An electronics case on a mobile robot needs its cover: top and two sides in one removable part. Measure x from the case's middle, y forward from it, and z from the underside of its floor.

1. It fits between two end plates, 89 high, whose inner faces are 349 mm apart. One is 483 wide, the other 456, and the cover lies flush with the outline of the narrower one.
2. The floor's turned-up sides have their outer faces at x = ±226.4. Each has 3.3 mm pilot holes at z = 14, y = ±130, for 4.2 tapping screws.
3. Fans inside reach up to z = 84.5.
4. A stop button box stands on top, held from inside by two 4.2 screws at (170, 132) and (128, 72). People will strike it.
5. An M5 earth stud, 12 long, is welded under the roof at (0, 158), between the fans.
6. Dry outdoor use; 10 a year.

One sheet bent twice makes roof and sides without a seam. At ten a year a laser and a press brake need no special tools. DC01 bends well and takes the welded earth stud; aluminium would not take a steel one.

The sheet is 1.5 mm thick. Outside it measures 456 mm across and reaches z = 89, so it is flush with the narrower end plate. That leaves 453 mm inside, 0.1 mm on each side of the floor's flanges, and the screws draw the sides on. The roof's underside is at 87.5, 3 mm above the fans.

It is 348.4 mm long, which leaves 0.3 mm at each end for paint and bending error. The sides stop 2 mm above the floor's underside.

All six holes are 5 mm, for 4.2 mm screws. The play takes up the error of two bends between the side holes. The stop box sits near a side wall, where the roof is stiffer than in the middle of its span.

The model, in build123d:

```python
"""Controller hood, drawn lying on its right side: X is the case's z - 2, Y is its y, and Z is 228 - x."""

import math
from build123d import *

CASE_W = 456
CASE_L = 349
CASE_H = 89
CASE_T = 1.5
CASE_SCREW_Y = 130
CASE_SCREW_Z = 14
STOP_BOX_AT = (149, 102)
STOP_BOX_TURN, STOP_BOX_SCREWS = 10, [(-26, -26), (26, 26)]  # screwed on from inside the hood
UP = (0, 0, 1)


class Folds:
    """A sheet's section by its sharp corners; the metal lies to the left. Gives the bends and lengths of its blank, whose X runs along the section."""

    K = 0.38

    def __init__(self, corners, thickness):
        self.corners, self.t, self.bends, self.starts = corners, thickness, [], [0]
        self.legs = [math.dist(a, b) for a, b in zip(corners, corners[1:])]
        self.ways = [math.atan2(b[1] - a[1], b[0] - a[0]) for a, b in zip(corners, corners[1:])]
        for leg, a, b in zip(self.legs, self.ways, self.ways[1:]):
            turn = (b - a + math.pi) % math.tau - math.pi
            setback, allowance = thickness * (2 if turn > 0 else 1) * math.tan(abs(turn) / 2), abs(turn) * thickness * (1 + self.K)
            begin = self.starts[-1] + leg - setback
            self.bends.append((begin, begin + allowance, math.degrees(turn)))
            self.starts.append(begin + allowance - setback)
        self.length = self.starts[-1] + self.legs[-1]

    def on(self, leg=0, along=0, across=(0, 1, 0)):
        """The place on a leg's underside, with the section's first coordinate along across and its second upward."""
        a, z, c, s = Vector(across), Vector(UP), math.cos(self.ways[leg]), math.sin(self.ways[leg])
        return Plane(a * (self.corners[leg][0] + along * c) + z * (self.corners[leg][1] + along * s), a * c + z * s, z * c - a * s).location

    def folded(self, blank):
        """The legs and bends of the blank, at an inside radius of one thickness."""
        between = lambda a, b: (blank & Face(Wire.make_polygon([(a, -999), (b, -999), (b, 999), (a, 999)]))).faces()
        place, start, solids = Location(), -1, []
        for begin, end, angle in [*self.bends, (self.length + 1, 0, 0)]:
            solids += [place * Solid.extrude(face, (0, 0, self.t)) for face in between(start, begin)]
            if angle:
                centre = Vector(begin, 0, 2 * self.t if angle > 0 else -self.t)
                for box in (face.bounding_box() for face in between(begin, end)):
                    edge = Face(Wire.make_polygon([(begin, box.min.Y, 0), (begin, box.max.Y, 0), (begin, box.max.Y, self.t), (begin, box.min.Y, self.t)]))
                    solids.append(place * Solid.revolve(edge, abs(angle), Axis(centre, (0, -angle, 0))))
                place, start = place * Pos(centre) * Rot(0, -angle, 0) * Pos(-centre) * Pos(begin - end, 0, 0), end
        return solids


HOOD_FOLDS = Folds([(CASE_W / 2, 2), (CASE_W / 2, CASE_H), (-CASE_W / 2, CASE_H), (-CASE_W / 2, 2)], CASE_T)


def case_hood_blank():
    with BuildSketch(mode=Mode.PRIVATE) as blank:
        with Locations((HOOD_FOLDS.length / 2, 0)):
            Rectangle(HOOD_FOLDS.length, CASE_L - 0.6)
            with GridLocations(HOOD_FOLDS.length - 2 * (CASE_SCREW_Z - HOOD_FOLDS.corners[0][1]), 2 * CASE_SCREW_Y, 2, 2):
                Circle(2.5, mode=Mode.SUBTRACT)
            with Locations(*[(-p.X, p.Y) for p in (Vector(STOP_BOX_AT) + Vector(at).rotate(Axis.Z, STOP_BOX_TURN) for at in STOP_BOX_SCREWS)]):
                Circle(2.5, mode=Mode.SUBTRACT)
    return blank.sketch


with BuildPart() as hood:
    add(HOOD_FOLDS.folded(case_hood_blank()))

result = hood.part
```
